A servo's crank moves the forearm of a small robot arm through a link, which pushes and pulls with up to 40 N when the servo stalls. The crank's pin and the forearm's pin are both M4 bolts, parallel and 135 mm apart, and the link must keep exactly that distance for the crank and forearm to stay parallel. It runs between the crank's face and the forearm's tail, which are 6 mm apart, and swings slowly through less than half a turn at each end, dry and without grease; 30 a year.

Both pins lie in one plane and nothing stands between them, so the link is straight. A bend would only add bending to a plain push.

The 6 mm gap sets the thickness: 5.5 mm, with the rest as side play. At 8 mm wide, pushing is the critical case. Taking printed PLA at 2,500 MPa and pinned ends, it buckles at about π² × 2,500 × 90 / 135² = 120 N, three times the stall load.

The ends widen to 12 mm eyes round 4.3 mm holes, which turn directly on the bolts. Beside a hole 42 mm² remain, so 40 N gives 1 MPa. At this speed no bushes are needed.

It is printed flat, so push and pull run along the strands and not across the layers. One face has a shallow flute, 3 mm wide and 1 deep, and a 0.8 mm chamfer round its edge.

CAD program (build123d, mm):

```python
"""Drive rod."""

import math
from build123d import *

M4_CLEAR = 4.3
UPPER_L = 135
ROD_T = 5.5
ROD_W = 8
EYE_D = 12


def polar(r, angle, centre=(0, 0)):
    return centre[0] + r * math.cos(math.radians(angle)), centre[1] + r * math.sin(math.radians(angle))


CUT = Mode.SUBTRACT


def side_plane(y):
    """Sketch plane square to the pins at y: its coordinates are (x, z)."""
    return Plane.XZ.offset(-y)


def round_y(at, d, ys, mode=Mode.ADD):
    with Locations((at[0], sum(ys) / 2, at[1])):
        Cylinder(d / 2, abs(ys[1] - ys[0]), rotation=(90, 0, 0), mode=mode)


def lever(a, d_a, b, d_b):
    """Two circles and the straight flanks between them."""
    way = math.degrees(math.atan2(b[1] - a[1], b[0] - a[0]))
    flank = math.degrees(math.acos((d_a - d_b) / 2 / math.dist(a, b)))
    left, right = ([polar(d / 2, way + s * flank, c) for c, d in ((a, d_a), (b, d_b))] for s in (1, -1))
    with BuildSketch() as sketch:
        with BuildLine():
            Line(*right)
            ThreePointArc(right[1], polar(d_b / 2, way, b), left[1])
            Line(left[1], left[0])
            ThreePointArc(left[0], polar(-d_a / 2, way, a), right[0])
        make_face()
    return sketch.sketch


def across(sketch, ys, mode=Mode.ADD):
    """Extrudes an (x, z) sketch from one y to the other."""
    extrude(side_plane(min(ys)) * sketch, abs(ys[1] - ys[0]), dir=(0, 1, 0), mode=mode)


def shortened(points, start, end):
    """The same path, less these lengths at its two ends."""
    step = lambda a, b, by: tuple(p + (q - p) * by / math.dist(a, b) for p, q in zip(a, b))
    return [step(points[0], points[1], start), *points[1:-1], step(points[-1], points[-2], end)]


def rod(points):
    """A fluted rod through (x, z) points with an eye at each end, from y = 0."""
    for a, b in zip(points, points[1:]):
        across(lever(a, ROD_W, b, ROD_W), (0, ROD_T))
    for eye, next_one in ((points[0], points[1]), (points[-1], points[-2])):
        across(lever(eye, EYE_D, shortened([eye, next_one], 10, 0)[0], ROD_W - 1), (0, ROD_T))
    chamfer(faces().sort_by(Axis.Y)[-1].edges(), 0.8)
    for eye in (points[0], points[-1]):
        round_y(eye, M4_CLEAR, (0, ROD_T), CUT)
    flute = shortened(points, 12, 12)
    for a, b in zip(flute, flute[1:]):
        across(lever(a, 3, b, 3), (ROD_T - 1, ROD_T), CUT)


with BuildPart() as link:
    rod([(0, 0), (UPPER_L, 0)])

result = link.part
```
